Two levers of a robot turn on the same line, each screwed to its own gearbox. Between them we want a support that shares sideways loads, and your part is its journal.

Measure from the milled face of the first lever, the crank. It has a 50 mm bore, 25 mm deep. Facing it, the second lever holds a ball bearing, 65 x 100 x 18 mm, which lies from 3 to 21 mm off that face. The gearboxes alone locate the levers along the axis. They can end up as much as 1 mm off, and the joint must not fight that.

The radial load is up to 14 kN and reverses with every swing of the arm. Some wash water can get between the levers. 600 a year.

The journal must hold firmly in the crank and slide freely in the bearing. It is turned from 42CrMo4, with both seats ground, and then blackened. Blackening alone hardly keeps off rust, so the sliding seat must be coated with water-resistant grease at assembly, or wash water can rust it to the bearing's ring.

The crank end is 50.06 mm across and 24 mm long, a press fit in the 50 mm bore. Nothing pulls it out, because the bearing's inner ring slides on the other end, which is ground to 64.98 mm. That end is 20 mm long for an 18 mm bearing, so it keeps its full support when the levers sit 1 mm off either way.

A collar, 74 mm across and 2 mm thick, stops the press fit at the crank's face and ends 1 mm short of the bearing. The load acts 12 mm from the face: 14 kN x 12 mm on a 50 mm section is only 14 MPa.

The crank's bore is blind. Without a vent, pressing the journal in squeezes the air there to about 24 bar, which pushes back with about 4.5 kN. So a flat 0.3 mm deep is milled along the whole crank end, and lets the air out until the collar meets the crank's face.

The model, in build123d:

```python
"""The journal, or trunnion. Z runs along its axis into the crank, whose milled face lies at Z = 63; the bearing lies from Z = 42 to 60."""

import math
from collections import namedtuple
from build123d import *

STOCK = 4
LEAD_IN, REAM_STOCK = 0.8, 0.3
DRILL_POINT, JIG_POINT, SINK_ANGLE = 140, 118, 60
PRESS = 0.02
PITCH = {3: 0.5, 4: 0.7, 5: 0.8, 6: 1, 8: 1.25, 10: 1.5, 12: 1.75, 16: 2, 20: 2.5, 24: 3}
HUB_IN = 65
SUPPORT_OUT = 60
Seat = namedtuple("Seat", "at z angle")
# Seats on other parts of the robot; the journal uses none of them
FORWARD_SEAT, BACK_SEAT = Seat((428, 589), -76, 95), Seat((51, 860), -76, 39)
UP_SEAT, DOWN_SEAT = Seat((140, 528), 102, 112), Seat((366, 902), 133, 148)
OPEN_SEAT, SHUT_SEATS = Seat((696, 98), -4, 90), [Seat((772, -44), z, -63) for z in (63, -63)]
CRANK_BEARING, CRANK_FLOAT = (65, 100, 18), 1  # 6013-2RS/C4; its inner ring slides on the trunnion, so that only the reducers locate arm and crank
Eye = namedtuple("Eye", "x y r")


def polar(radius, angle, about=(0, 0)):
    return about[0] + radius * math.cos(math.radians(angle)), about[1] + radius * math.sin(math.radians(angle))


def grid(length, width, about=(0, 0)):
    return [(about[0] + i * length / 2, about[1] + j * width / 2) for i, j in ((1, 1), (-1, 1), (-1, -1), (1, -1))]


def oblong(length, width, radius, about=(0, 0)):
    return [(x, y, radius) for x, y in grid(length, width, about)]


def outline(stations):
    """A face through corners (x, y), rounded corners (x, y, r) and round eyes, taken anticlockwise."""
    spots = [(Vector(s[0], s[1]), s.r if isinstance(s, Eye) else 0) for s in stations]
    ways = []
    for (a, ra), (b, rb) in zip(spots, spots[1:] + spots[:1]):
        ways.append(math.atan2((b - a).Y, (b - a).X) + math.asin((ra - rb) / (b - a).length))
    along = lambda way: Vector(math.cos(way), math.sin(way))
    turns = []
    for k, (station, (centre, radius)) in enumerate(zip(stations, spots)):
        way, turn = ways[k - 1], (ways[k] - ways[k - 1]) % math.tau
        if not radius and len(station) > 2 and station[2]:
            turn -= math.tau * (turn > math.pi)
            radius = math.copysign(station[2], turn)
            centre = centre - along(way) * radius * math.tan(turn / 2) + along(way + math.pi / 2) * radius
        turns.append([centre + along(way + turn * f - math.pi / 2) * radius for f in ((0, 0.5, 1) if radius else (0,))])
    edges = []
    for here, after in zip(turns, turns[1:] + turns[:1]):
        edges += [Edge.make_three_point_arc(*here)] if len(here) > 1 else []
        edges += [Edge.make_line(here[-1], after[0])] if (after[0] - here[-1]).length > 1e-6 else []
    return Face(Wire(edges))


def prism(stations, z0, z1):
    return Solid.extrude(Pos(0, 0, z0) * outline(stations), (0, 0, z1 - z0))


def turned(profile):
    """A solid of revolution about Z through (radius, z) or (radius, z, fillet)."""
    return Solid.revolve(Plane.XZ * outline(profile), 360, Axis.Z)


def tube(outside, bore, z0, z1):
    return turned([(bore / 2, z0), (outside / 2, z0), (outside / 2, z1), (bore / 2, z1)])


SIDES = {
    "+Z": Plane.XY, "-Z": Plane((0, 0, 0), (1, 0, 0), (0, 0, -1)),
    "+Y": Plane((0, 0, 0), (1, 0, 0), (0, 1, 0)), "-Y": Plane((0, 0, 0), (1, 0, 0), (0, -1, 0)),
    "+X": Plane((0, 0, 0), (0, 1, 0), (1, 0, 0)), "-X": Plane((0, 0, 0), (0, -1, 0), (-1, 0, 0)),
    **{seat: Plane((*seat.at, seat.z), (*polar(1, seat.angle - 90), 0), (*polar(1, seat.angle), 0)) for seat in (FORWARD_SEAT, BACK_SEAT, UP_SEAT, DOWN_SEAT, OPEN_SEAT, *SHUT_SEATS)},
}
SIDES["+Y, down at the deck"] = SIDES["+Y"]
Land = namedtuple("Land", "name at d z hole stock", defaults=(0, STOCK))
Flat = namedtuple("Flat", "name at length width z stock corner", defaults=(STOCK, 10))
Bore = namedtuple("Bore", "name at d top depth hole fit", defaults=(0, False))  # fit: True for H7, or another class
Groove = namedtuple("Groove", "name at d top depth hole")
Flank = namedtuple("Flank", "name at length top depth")  # an upright face that looks along -X
Drill = namedtuple("Drill", "name at d top depth ream sink", defaults=(False, 0))
Tap = namedtuple("Tap", "name at d top depth through pitch", defaults=(False, 0))


def pitch_of(tap):
    return tap.pitch or PITCH[tap.d]


def point_of(d, angle=DRILL_POINT):
    return d / 2 / math.tan(math.radians(angle / 2))


def tap_depths(tap):
    """How deep the tap and its drill go."""
    tapped = tap.depth + 2.5 * pitch_of(tap) * tap.through
    return tapped, tapped + 2.5 * pitch_of(tap)


def room_of(cut, point):
    """What one feature takes away."""
    if isinstance(cut, Flat):
        return prism(oblong(cut.length, cut.width, cut.corner), cut.z, cut.z + cut.stock + 1)
    if isinstance(cut, Land):
        return tube(cut.d, 0, cut.z, cut.z + cut.stock + 1)
    if isinstance(cut, Flank):
        return prism(oblong(2 * STOCK, cut.length, 0, (-STOCK, 0)), cut.top - cut.depth, cut.top)
    r, top, floor = cut.d / 2, cut.top, cut.top - cut.depth
    if isinstance(cut, Groove):
        return tube(cut.d, 0, floor, top)
    if isinstance(cut, Tap):
        core, (tapped, drilled) = cut.d - pitch_of(cut), tap_depths(cut)
        return turned([(0, top - drilled - point_of(core, point)), (core / 2, top - drilled), (core / 2, top - tapped), (r, top - tapped), (r, top + 1), (0, top + 1)])
    lead = LEAD_IN * bool(cut.fit) if isinstance(cut, Bore) else max(cut.sink / 2 - r, 0)
    tip = point_of(cut.d, point) if isinstance(cut, Drill) else 0
    steep = point_of(2, SINK_ANGLE) if isinstance(cut, Drill) else 1
    mouth = [(r, top - lead * steep), (r + lead + 0.2 / steep, top + 0.2), (0, top + 0.2)] if lead else [(r, top + 1), (0, top + 1)]
    if isinstance(cut, Drill) and cut.sink:  # the drill runs on below the reamer
        return turned([(0, floor - 1 - point_of(cut.d - REAM_STOCK)), (r - REAM_STOCK / 2, floor - 1), (r - REAM_STOCK / 2, floor), (r, floor), *mouth])
    return turned([(0, floor - tip), (r, floor), *mouth])


def machine(features, point=DRILL_POINT):
    """Cuts the features from the part that is being built."""
    for side, cuts in features.items():
        for cut in cuts:
            room = room_of(cut, point)
            add([SIDES[side].location * Pos(*at) * room for at in cut.at], mode=Mode.SUBTRACT)


def jig_drill(*lists):
    for features in lists:
        machine(features, JIG_POINT)


TRUNNION_D = 50
Step = namedtuple("Step", "d to pitch ground", defaults=(0, False))


def ground(d, to):
    return Step(d, to, 0, True)


CRANK_SEAT = SUPPORT_OUT - CRANK_BEARING[2]
TRUNNION = (CRANK_SEAT - CRANK_FLOAT, [ground(CRANK_BEARING[0] - PRESS, SUPPORT_OUT + CRANK_FLOAT), Step(74, HUB_IN - 2), ground(TRUNNION_D + 3 * PRESS, HUB_IN + 22)])


def end_chamfer(step):
    return 0.7 * step.pitch or 0.5


def shaft_profile(start, steps):
    profile, z = [], start
    for before, step, after in zip([None, *steps], steps, [*steps[1:], None]):
        r = step.d / 2
        low, high = (end_chamfer(step) if other is None or other.d < step.d - 1.5 and not is_relief(other, steps) else 0 for other in (before, after))
        profile += [(r - low, z)] * bool(low) + [(r, z + low), (r, step.to - high)] + [(r - high, step.to)] * bool(high)
        z = step.to
    return profile


def shaft(start, steps, bore=0):
    return turned([(bore / 2, start), *shaft_profile(start, steps), (bore / 2, steps[-1].to)])


def is_relief(step, steps):
    k = steps.index(step)
    return 0 < k < len(steps) - 1 and step.d < min(steps[k - 1].d, steps[k + 1].d)


blank = shaft(*TRUNNION)
VENT = 0.3  # depth of the flat that lets the air out of the crank's blind bore
features = {"+Z": [Flat("vent flat", [((TRUNNION_D + 3 * PRESS) / 2 - VENT + 5, 0)], 10, 12, HUB_IN - 2, 24, 1)]}
holes = {}

with BuildPart() as part:
    add(blank)
    machine(features)
    jig_drill(holes)

result = part.part
```
